A servo motor's rotor has ten magnets on a steel core and runs at 3,000 rpm. It needs a place at each end where metal can be taken away until it runs true.

- The part sits on a shaft seat of 16.03 mm, against the end of the core and its magnets. It must not come loose or turn.
- It must not carry flux from one magnet to the next.
- At the front end, 2.5 mm lie between a shoulder on the shaft and the core. The rotor passes through a bore of 32.4 mm at assembly.
- At least 3 g mm of unbalance must be removable at each end.
- One at each end, 800 a year.

Brass answers two needs at once: it isn't magnetic, so it can touch the magnets' ends, and it is heavy, so small drillings count.

The ring is 30 mm across and 2.5 mm thick. A 3 mm hole, 1.5 deep and 12.5 from the axis, removes 10.6 mm³ or 0.09 g, which is 1.1 g mm. Four such holes side by side correct about 4 g mm. The outside passes the 32.4 mm bore with 1.2 mm to spare all round.

The bore is 16.00 mm, 0.03 less than the seat. Warmed by 130 K it opens by 16 × 19e-6 × 130 = 0.04 mm, slips on, and grips when cold.

It is turned from bar, parted off and faced. A plain ring is enough, with its edges broken by 0.3 mm. Both ends of the rotor take the same piece, either way round.

The part in CadQuery (millimetres):

```python
"""Balance ring."""

import cadquery as cq

EDGE_BREAK = 0.3
CORE_SEAT_D = 16
RING_OD = 30
RING_T = 2.5

result = (
    cq.Workplane("XY")
    .circle(RING_OD / 2)
    .circle(CORE_SEAT_D / 2)
    .extrude(RING_T)
    .faces("<Z or >Z")
    .edges()
    .chamfer(EDGE_BREAK)
)
```
